Two of these contacts lie in the underside of a robot vacuum, where a dock's sprung pins feed it 20 V at 1.2 A after every run, on floors that may be damp from mopping. From the centre of the contact face, which should lie flush in a 19.6 × 13.6 mm window, the chassis floor reaches from 2.2 to 5.6 mm up and has a slot at each end, 8.9 to 10.7 mm out and 9.3 mm wide, with a tooth 3.2 mm wide on the slot's inner side that stands out to 9.6 mm and has its ledge level with the floor's top. A lead must be joined above the floor, where the chassis is still open at that stage, and 600,000 contacts are needed a year.

The contact must conduct, take solder and bend sharply, so it is stamped from 0.38 mm brass in a progressive die and then plated with 5 µm of nickel against damp and wear.

It is a plain U. The face is 19 × 13 mm and leaves 0.3 mm all round in the window. Two legs rise 12 mm from its ends, narrowed to 9 mm to pass the slots. Where they narrow, 2.2 mm up, shoulders bear on the chassis, so the dock's pins press against the floor and not against the snaps.

Each leg has a window 3.8 mm wide that springs over the slot's tooth. Its upper edge comes to rest 0.05 mm above the tooth's ledge, so the pad can't drop out and hardly rattles. No screw or glue is needed.

A 1.6 mm hole near the end of each leg, 4.2 mm above the floor, takes the lead for soldering. Both legs have one, so the pad fits either way round.

The part in FreeCAD (millimetres):

```python
"""Charging pad."""

import FreeCAD as App
import Part
from FreeCAD import Vector

SIDES = (1, -1)  # left, right
BELLY = 12
FLOOR = BELLY + 3.4
PAD_L = 19
PAD_W = 13
PAD_T = 0.38
PAD_LEG = 12
PAD_Z, PAD_TONGUE, PAD_EYE = 9.8, 9, (3.8, 13.4, FLOOR + 0.05)  # flush with the bottom cover; the eye's width, foot and top


def block(length, z, r):
    """A box across the pad's width, standing on z; r rounds its two lower edges along y."""
    box = Part.makeBox(length, PAD_W, PAD_LEG, Vector(-length / 2, -PAD_W / 2, z))
    edges = [e for e in box.Edges if e.BoundBox.YLength > PAD_W / 2 and e.CenterOfMass.z < z + PAD_LEG / 2]
    return box.makeFillet(r, edges)


def slot(y0, y1, z0, z1):
    """A box through both legs along x."""
    return Part.makeBox(2 * PAD_L, y1 - y0, z1 - z0, Vector(-PAD_L, y0, z0))


contact = block(PAD_L, 0, 2 * PAD_T).cut(block(PAD_L - 2 * PAD_T, PAD_T, PAD_T))

wide, foot, top = PAD_EYE
for s in SIDES:
    y0, y1 = sorted((s * PAD_TONGUE / 2, s * PAD_W))
    contact = contact.cut(slot(y0, y1, BELLY - PAD_Z, PAD_LEG))  # bear on the belly
contact = contact.cut(slot(-wide / 2, wide / 2, foot - PAD_Z, top - PAD_Z))

# the lead is soldered in while the chassis is still open
hole = Part.makeCylinder(1.6 / 2, 2 * PAD_L, Vector(-PAD_L, 0, PAD_LEG - 2.2), Vector(1, 0, 0))
contact = contact.cut(hole)

result = contact
Part.show(result)
```
